This piece is the roof of a flat equipment bay at the centre of a spraying drone, and it closes the clamps of four arms that lie on the bay's diagonals. From the bay's centre, M4 bolts stand at 130 and 209 mm along each diagonal, 19 mm to each side of it; the clamps under the roof are 41 mm tall. Four walls, 1.5 mm thick and centred 165 mm out, each locate by three tabs 20 mm long at 100 mm pitch. Hands must reach a 124 mm square circuit board through the middle, under a lid held by M3 screws. Each arm brings up to 56 N m of bending into the bay. Spray mist settles on it, and 100 are needed a year.

The arm's 56 N m acts as a couple between roof and floor: over 41 mm that is about 1.4 kN in the plane of the plate. Flat 2 mm 6061-T6 carries this push easily, but how far the plate also flexes between the clamps has to be tested. At 100 a year laser cutting gives every hole without tooling. Anodising protects it from the spray.

The plate is 336 mm square. Its corners are cut off 214 mm from the centre, which leaves 2.75 mm of metal outside the outer bolt holes. The tab slots are 0.25 mm larger than the tabs each way, so all four walls drop in together.

A 150 mm square opening clears the board by 13 mm on each side, and its 30 mm corner radii avoid sharp notches. Eight 4.2 mm holes, 7 mm outside its edge, take clinch nuts, because 2 mm of aluminium is too thin for a lasting M3 thread.

CAD program (build123d, mm):

```python
"""Upper plate."""

import math
from build123d import *

ARM_ANGLES = {"front left": 135, "front right": 45, "rear right": -45, "rear left": -135}
HUB_HALF = 168
HUB_CORNER = 214
DECK_T = 2
PLATE_T = 1.5
WALL_AT = 165
TAB_L = 20
TAB_PITCH = 100
TAB_PLAY = 0.25
HATCH_HOLE = 150
HATCH_R = 30
HATCH_SCREW_AT = 82
CLINCH_HOLE = 4.2
CLAMP_AT = (130, 209)
CLAMP_BOLT_AT = 19
M4_CLEAR = 4.5
SIDES = (-1, 1)


def polar(radius, angle):
    return radius * math.cos(math.radians(angle)), radius * math.sin(math.radians(angle))


CLAMP_BOLTS = [(Rot(0, 0, angle) * Pos(r, side * CLAMP_BOLT_AT)).position for angle in ARM_ANGLES.values() for r in CLAMP_AT for side in SIDES]
HATCH_CORNER_SCREW_AT = (HATCH_HOLE / 2 - HATCH_R) * (math.sqrt(2) - 1) + HATCH_SCREW_AT
HATCH_SCREWS = [polar(HATCH_CORNER_SCREW_AT if k % 2 else HATCH_SCREW_AT, 45 * k) for k in range(8)]


def hub_outline():
    """The plate's outline: a square with its corners cut off, slots for the walls' tabs and holes for the clamp bolts."""
    with BuildSketch() as plate:
        Rectangle(2 * HUB_HALF, 2 * HUB_HALF)
        Rectangle(2 * HUB_CORNER, 2 * HUB_CORNER, rotation=45, mode=Mode.INTERSECT)
        fillet(plate.vertices(), 4)
        with PolarLocations(WALL_AT, 4), GridLocations(0, TAB_PITCH, 1, 3):
            Rectangle(PLATE_T + TAB_PLAY, TAB_L + TAB_PLAY, mode=Mode.SUBTRACT)
        with Locations(*CLAMP_BOLTS):
            Circle(M4_CLEAR / 2, mode=Mode.SUBTRACT)
    return plate.sketch


with BuildPart() as plate:
    with BuildSketch():
        add(hub_outline())
        RectangleRounded(HATCH_HOLE, HATCH_HOLE, HATCH_R, mode=Mode.SUBTRACT)
        with Locations(*HATCH_SCREWS):
            Circle(CLINCH_HOLE / 2, mode=Mode.SUBTRACT)
    extrude(amount=DECK_T)

result = plate.part
```
